Twenty times a year we need the floating piece that holds a pad gauge's glass prism and passes 4.1 N from a rocking beam to it, in damp air above a rubber seal. From the middle of the contact face (x toward the light, z up), the prism spans x -11 to 24, 10 wide and 9 high, its upright corners chamfered by 0.8 and its ends sloped at 45 degrees above z 4; level light enters its right end at z 4.9 to 8.9, and the camera needs 10 mm of x free above. Two pins at (-9,±13.5), 4.03 mm thick at their pressed ends and 3.9 mm above, run in 4 mm bushes above z 20; the beam, 22.6 wide and 34.8 long, pivots along x at z 15, and its front tray, 9 wide, hangs to z 9 and dips 2 mm; the seal's rim, 1.2 high, surrounds a 37.2 x 20 mm face at z 2.3, clamped by a flat steel shoe with M2 screws at (-8,±8.1) and (13.5,±8.1). The chamber is 34 x 37 mm, z 3 to 20, with a channel 32 wide to the right; travel is -0.5 to +1 mm.

The load is small, but many faces must agree, so this is one aluminium block machined in three set-ups and anodised black against stray light. The prism is potted in a nest of 35.2 x 10.2 mm, which leaves 0.1 mm all round for epoxy.

A gap 11 mm wide runs right across, down to z 6.5. It clears the camera's view and also the beam's tray at its lowest. On both sides of the gap stand lugs 4.5 mm thick, reamed 2.48 mm for pressed pivot pins at z 15. The guide pins are pressed into a deck 7 mm thick.

On the light's side everything beyond x 16 is cut to z 5.5, with a sill at 4.6, just under the lowest ray. The left wall keeps its full width to balance that long end. Below, a ledge at z 3.2 leaves 0.9 mm for the 1.2 mm rim, a squeeze of a quarter against a hard stop. The body of 32 x 35.6 mm clears the chamber by 0.7 mm or more.

CAD program (FreeCAD, mm):

```python
"""Prism carrier. Its origin is the middle of the prism's contact face."""

import math

import FreeCAD as App
import Part
from FreeCAD import Vector

PITCH = {2: 0.4, 3: 0.5, 4: 0.7, 5: 0.8, 6: 1, 8: 1.25}
TIGHT = 0.02
LEAD = 0.3  # lead-in of small holes
CORNER = 3.5  # inside corners of the outline, where the narrow right end meets the body
PRISM_ENDS = (-11, 24)
PRISM_L, PRISM_X = PRISM_ENDS[1] - PRISM_ENDS[0], sum(PRISM_ENDS) / 2
PRISM_W = 10
PRISM_H = 9
BOND = 0.1
NEST = (PRISM_L + 2 * BOND, PRISM_W + 2 * BOND, 1.25)  # length, width, corner
CARRIER = (32, 35.6, 3)
CARRIER_Z = 4
CARRIER_DECK = 11
CARRIER_TOP = 19
CARRIER_GAP_W, CARRIER_GAP_Z = 11, 6.5  # right across it, for the view and the load beam's tray
SNOUT_Z, SILL_Z = 5.5, 4.6  # top of the frame round the entry slope, at its sides and at its end
LUG_X, LUG_W = 11.5, 8
ISLAND, ISLAND_Z = (NEST[0] + 2, 20, 3), 2.3  # the face round the nest that the shoe is screwed to
GUIDE_PINS = [(-9, side * 13.5) for side in (-1, 1)]
GUIDE_PIN = (4, 25)
SQUEEZE = 0.25  # of the seal's rim
RIM_W = 1.2
RIM_H = 1.2
LEDGE_Z = ISLAND_Z + (1 - SQUEEZE) * RIM_H
SHOE_SCREWS = [(x, side * 8.1) for x in (-8, 13.5) for side in (-1, 1)]
SHOE_THREAD_L = 4.5
PIVOT_Z, PIVOT_PIN = 15, (2.5, 8)
ABOVE = Vector(0, 0, 1)
SIDES = (-1, 1)


def block(x0, x1, y0, y1, z0, z1):
    corner = Vector(min(x0, x1), min(y0, y1), min(z0, z1))
    return Part.makeBox(abs(x1 - x0), abs(y1 - y0), abs(z1 - z0), corner)


def hole(body, point, way, d, depth, lead=0):
    """The body with a hole that runs from point along way."""
    body = body.cut(Part.makeCylinder(d / 2, depth, point, way))
    if lead:
        body = body.cut(Part.makeCone(d / 2 + lead, d / 2, lead, point, way))
    return body


def tapped(body, point, way, d, depth, lead=0):
    """A blind thread, drilled three pitches deeper."""
    body = hole(body, point, way, d, depth, lead)
    return hole(body, point, way, d - PITCH[d], depth + 3 * PITCH[d])


def rounded(outline, z):
    """A face at height z from square corners given as (x, y, radius)."""
    points = [Vector(x, y, z) for x, y, r in outline]
    arcs = []
    for i, (x, y, r) in enumerate(outline):
        p = points[i]
        back = (points[i - 1] - p).normalize()
        ahead = (points[(i + 1) % len(points)] - p).normalize()
        middle = p + (back + ahead) * (r * (1 - math.sqrt(0.5)))
        arcs.append((p + back * r, middle, p + ahead * r))
    edges = []
    for i, arc in enumerate(arcs):
        edges.append(Part.LineSegment(arcs[i - 1][2], arc[0]).toShape())
        edges.append(Part.Arc(*arc).toShape())
    return Part.Face(Part.Wire(edges))


def rectangle(plan):
    """The outline of a rounded rectangle round the prism's middle."""
    x, y, r = plan[0] / 2, plan[1] / 2, plan[2]
    return [(PRISM_X - x, -y, r), (PRISM_X + x, -y, r), (PRISM_X + x, y, r), (PRISM_X - x, y, r)]


def grown(plan, by):
    """Length, width and corner of a rounded rectangle that lies so far outside another."""
    return plan[0] + 2 * by, plan[1] + 2 * by, plan[2] + by


LEDGE = grown(ISLAND, RIM_W)
CARRIER_HALF = [(-CARRIER[0] / 2, CARRIER[1] / 2, CARRIER[2]), (CARRIER[0] / 2, CARRIER[1] / 2, CARRIER[2]), (CARRIER[0] / 2, LEDGE[1] / 2, CORNER), (PRISM_X + LEDGE[0] / 2, LEDGE[1] / 2, LEDGE[2])]
CARRIER_OUTLINE = [(x, side * y, r) for side in SIDES for x, y, r in CARRIER_HALF[::side]]

length, width = CARRIER[:2]
carrier = rounded(CARRIER_OUTLINE, CARRIER_Z).extrude(ABOVE * (CARRIER_TOP - CARRIER_Z))
carrier = carrier.cut(block(length / 2, length, -width, width, SNOUT_Z, CARRIER_TOP))
for plan, low, high in ((LEDGE, LEDGE_Z, CARRIER_Z), (ISLAND, ISLAND_Z, LEDGE_Z)):
    carrier = carrier.fuse(rounded(rectangle(plan), low).extrude(ABOVE * (high - low)))
carrier = carrier.removeSplitter()
carrier = carrier.cut(block(-LUG_X, LUG_X, -width, width, CARRIER_DECK, CARRIER_TOP))
carrier = carrier.cut(block(-CARRIER_GAP_W / 2, CARRIER_GAP_W / 2, -width, width, CARRIER_GAP_Z, CARRIER_TOP))
for side in SIDES:  # the right end is cut down to a lug and two thin wings
    carrier = carrier.cut(block(0, length, side * LUG_W / 2, side * width, CARRIER_DECK, CARRIER_TOP))
    carrier = carrier.cut(block(0, length, side * LEDGE[1] / 2, side * width, CARRIER_GAP_Z, CARRIER_TOP))
carrier = carrier.cut(rounded(rectangle(NEST), 0).extrude(ABOVE * PRISM_H))
carrier = carrier.cut(block(length / 2, length, -NEST[1] / 2, NEST[1] / 2, SILL_Z, SNOUT_Z))  # the beam comes in over this sill
carrier = carrier.removeSplitter()
for x, y in SHOE_SCREWS:
    carrier = tapped(carrier, Vector(x, y, ISLAND_Z), ABOVE, 2, SHOE_THREAD_L, BOND)
for x, y in GUIDE_PINS:
    carrier = hole(carrier, Vector(x, y, CARRIER_Z), ABOVE, GUIDE_PIN[0], CARRIER_TOP)
for side in SIDES:
    carrier = hole(carrier, Vector(side * length / 2, 0, PIVOT_Z), Vector(-side, 0, 0), PIVOT_PIN[0] - TIGHT, length / 2, LEAD)

result = carrier.removeSplitter()
Part.show(result)
```
